This plate floors one end of a four-wheeled robot and carries two steered wheels. x runs from the centre line, y from the vehicle's middle.

- Steering bearings, 120 mm outside, at (±306, 522): eight M5 on a 105 mm circle. An 82 mm hub turns through the plate.
- Steering drives at (±232, 482), at 36.5 mm radius: M5 at 0° and ±80°, 5 mm dowels at ±40° from the line away from the bearing. Gear centres: 84 mm.
- Welded on: 40 mm wide rails below at x = ±190; above, a 45 mm high rib at y = 424 and 40 mm posts at (±190, 400).
- Electronics module: M4 at (±171, 485).
- Each wheel: 1,140 N up, and 570 N sideways at the road, 454 mm below.
- Room: y from 379; the hull's inside corners are (±388, 577) and (±187, 688), less 7 mm for rim and seal.
- Spray must drain off.
- 40 a year; the same plate serves both ends.

The wheel stands 96 mm outside the rail's face, so its weight bends the plate with 110 N m. Over some 288 x 6 mm that is 64 MPa. The sideways load adds 259 N m and would bring the plate alone to about 214 MPa, close to S235's yield, so the rib has to share it.

Laser cutting from 6 mm sheet gives the outline and all holes in one step, and S235 welds readily to the rails. The threads are tapped straight into the plate. The rails' edges, at x = ±170 and ±210, run under the M4 holes and under the drives' M5 holes at (±209, 511). A continuous weld would run into the threads, so the rails' welds stop 15 mm short of these holes on both sides. Each edge keeps some 186 of its 221 mm of weld. With a throat of 2 mm, the wheel's 369 N m across the rail's 40 mm loads that with about 25 MPa, which is little.

A turned recess for each bearing would need a large machine. Instead, three 5 mm dowels in reamed holes touch the bearing's rim and centre it. Dowels also place the steering drive, which keeps the gear centres. The 88 mm openings clear the hubs by 3 mm all round.

A tapped M8 hole on the centre line takes a drain, screwed in from below. The outline is symmetrical, so one drawing serves both ends. The model shows no welds, and draws the M4, M5 and M8 threads as plain holes of the screws' full diameters; the laser cuts these at 3.3, 4.2 and 6.8 mm, for tapping.

CAD program (FreeCAD, mm):

```python
"""Axle plate."""

import FreeCAD as App
import Part
from FreeCAD import Vector

NOSE_X, NOSE_Y = 187, 688
SIDE_X, SIDE_Y = 388, 577
WAIST_X, WAIST_Y, WAIST_END = 368, 130, 245
HULL_GAP = 5
RIM_T = 2
RIM_BEND = 3
FLOOR_INSET = HULL_GAP + RIM_T
AXLE_T, AXLE_Y = 6, 379
TRACK, WHEELBASE = 612, 1044
SLEW_OUTSIDE, SLEW_OUTER_PCD = 120, 105
MODULE = 2
GEAR_TEETH = 64
PINION_TEETH = 20
GEAR_CENTRES = MODULE * (GEAR_TEETH + PINION_TEETH) / 2
SERVO_ANGLE = 5 * 360 / GEAR_TEETH
Z = Vector(0, 0, 1)


def pos(x, y, angle=0):
    return App.Placement(Vector(x, y, 0), App.Rotation(Z, angle))


def on(place, places):
    return [place * p for p in places]


def polar(r, angle):
    return pos(0, 0, angle) * pos(r, 0)


def bolt_circle(count, pcd):
    return [polar(pcd / 2, 180 / count + k * 360 / count) for k in range(count)]


def mirrored(half):
    """A whole outline from its right half."""
    return [*half, *(Vector(-p.x, p.y, p.z) for p in reversed(half))]


AXLE_DRAIN = pos(0, 640)
SERVO_SCREWS, SERVO_PINS = ([polar(36.5, a) for a in angles] for angles in ((-80, 0, 80), (-40, 40)))
SLEW_PINS = bolt_circle(3, SLEW_OUTSIDE + 5.04)  # they centre the bearing, and so set the gears' distance
PANEL_LENGTH, PANEL_Y = 330, -485
PANEL_FEET = [pos(x, 0) for x in (-PANEL_LENGTH / 2 - 6, PANEL_LENGTH / 2 + 6)]


def bore(d, places):
    return [Part.makeCylinder(d / 2, AXLE_T + 2, p.Base - Z) for p in places]


def floor_edge(inset):
    """The front right quarter of the hull's inside at its hem, moved in by inset."""
    corners = [Vector(x, y, 0) for x, y in ((WAIST_X, 0), (WAIST_X, WAIST_Y), (SIDE_X, WAIST_END), (SIDE_X, SIDE_Y), (NOSE_X, NOSE_Y), (0, NOSE_Y))]
    inward = [Z.cross(b - a).normalize() for a, b in zip(corners, corners[1:])]
    return [p + (u + v) * (inset / (1 + u.dot(v))) for p, u, v in zip(corners[1:], inward, inward[1:])]


AXLE_EDGE = mirrored([Vector(SIDE_X - FLOOR_INSET, AXLE_Y, 0), *floor_edge(FLOOR_INSET)[2:]])


def wheel_place(kx):
    return pos(kx * TRACK / 2, WHEELBASE / 2, 90 - 90 * kx)


def servo_place(kx):
    """x points away from the steering gear."""
    return wheel_place(kx) * polar(GEAR_CENTRES, 180 + kx * SERVO_ANGLE)


axle = Part.Face(Part.makePolygon([*AXLE_EDGE, AXLE_EDGE[0]])).extrude(Vector(0, 0, AXLE_T))
axle = axle.makeFillet(RIM_BEND, [e for e in axle.Edges if e.BoundBox.ZLength > AXLE_T / 2])

holes = bore(8, [AXLE_DRAIN])
for kx in (-1, 1):
    holes += bore(88, [wheel_place(kx)])
    holes += bore(5, on(wheel_place(kx), bolt_circle(8, SLEW_OUTER_PCD)))
    holes += bore(5, on(servo_place(kx), SERVO_SCREWS))
    holes += bore(4.98, on(wheel_place(kx), SLEW_PINS) + on(servo_place(kx), SERVO_PINS))
# These, and one screw of each steering drive, lie over the rails' edges, whose welds stop 15 mm short of them on both sides.
holes += bore(4, on(pos(0, -PANEL_Y), PANEL_FEET))

result = axle.cut(holes)
Part.show(result)
```
